- Purpose: smooths the water's way into a ducted propeller, and covers the end of the turning shaft.
- It stands on the flat front face of the fixed motor carrier, 40 mm across. That face and the shaft's axis are the datum.
- Two holes in the face, 13.5 mm either side of the axis, take 2.9 mm tapping screws and are 8.5 mm deep.
- The shaft stands 8 mm out of the face. A collar on it, 10 mm across, turns at 3,500 rpm.
- A fixed cable socket, 12 mm across and 19 mm high, stands 12.5 mm from the axis, at right angles to the line of the screws. The cable leaves its top.
- The shaft's bush is lubricated by water and needs a supply.
- Load: flow and handling only. Salt water.
- Yearly need: 180.

Only flow and fingers load this cover, so it is a shell with a 2 mm wall, sintered in PA12. It starts at the carrier's 40 mm and closes in a smooth curve to a blunt tip 31 mm ahead.

The cable socket stands partly outside that curve. A slot 12.6 mm wide therefore runs through the full height on that side and passes the socket with 0.3 mm on each flank. The cone can be put on or taken off straight along the axis with the cable in place, and the slot lets water in to the bush. It ends 6.2 mm from the axis, so the turning collar stays covered from ahead.

Two pillars inside take the screws. Their heads sit only 2.5 mm above the carrier, at the bottom of 6.2 mm wells, so a 9.5 mm screw has 7 mm in the carrier and no head stands in the flow. The pillars are trimmed to the cone's curve, so they don't break its surface.

The part in FreeCAD (millimetres):

```python
"""Nose cone. The shaft's axis is z, the carrier's front face lies at z = 27, and the tip points to +z."""

import FreeCAD as App
import Part
from FreeCAD import Vector

CLEAR = {2: 2.4, 2.5: 2.9, 3: 3.4, 4: 4.5, 5: 5.5}  # clearance holes by thread
HUB_R = 20
NOSE_TIP = 58
SHELL = 2
BASE_FRONT = 27
NOSE_SCREWS, NOSE_SEAT = 13.5, 2.5
CABLE_AT = 12.5
SOCKET_D = 12
SIDES = (1, -1)
O, Z = Vector(0, 0, 0), Vector(0, 0, 1)


def ogive(radius, start, tip):
    """The half section of a streamlined cone, in the plane x = 0."""
    curve = Part.BezierCurve()
    curve.setPoles([
        Vector(0, radius, start),
        Vector(0, radius, start + 0.5 * (tip - start)),
        Vector(0, 0.35 * radius, tip),
        Vector(0, 1, tip),
    ])
    lines = Part.makePolygon([
        Vector(0, 1, tip), Vector(0, 0, tip), Vector(0, 0, start), Vector(0, radius, start)
    ])
    return Part.Face(Part.Wire([curve.toShape()] + lines.Edges))


def cone_shell(start, tip):
    return ogive(HUB_R, start, tip).cut(ogive(HUB_R - SHELL, start, tip - SHELL - 0.5)).Faces[0]


core = ogive(HUB_R - 1, BASE_FRONT, NOSE_TIP - 1).revolve(O, Z, 360)
pillars = []
for s in SIDES:
    base = Vector(s * NOSE_SCREWS, 0, BASE_FRONT)
    pillar = Part.makeCylinder(5.4, NOSE_TIP, base)
    pillar.rotate(base, Z, 90)
    pillars.append(pillar.common(core))

cone = cone_shell(BASE_FRONT, NOSE_TIP).revolve(O, Z, 360)
cone = cone.multiFuse(pillars).removeSplitter()
for s in SIDES:
    x = s * NOSE_SCREWS
    cone = cone.cut(Part.makeCylinder(CLEAR[3] / 2, NOSE_TIP - BASE_FRONT + 1, Vector(x, 0, BASE_FRONT - 1)))
    cone = cone.cut(Part.makeCylinder(3.1, NOSE_TIP - BASE_FRONT - NOSE_SEAT, Vector(x, 0, BASE_FRONT + NOSE_SEAT)))

# passes over the cable's socket
r = (SOCKET_D + 0.6) / 2
low = BASE_FRONT - 1
left, right = Vector(-r, CABLE_AT, low), Vector(r, CABLE_AT, low)
arc = Part.Arc(left, Vector(0, CABLE_AT - r, low), right).toShape()
sides = Part.makePolygon([right, Vector(r, HUB_R + r, low), Vector(-r, HUB_R + r, low), left])
slot = Part.Face(Part.Wire([arc] + sides.Edges)).extrude(Vector(0, 0, NOSE_TIP + 1 - low))
cone = cone.cut(slot).removeSplitter()

result = cone
Part.show(result)
```
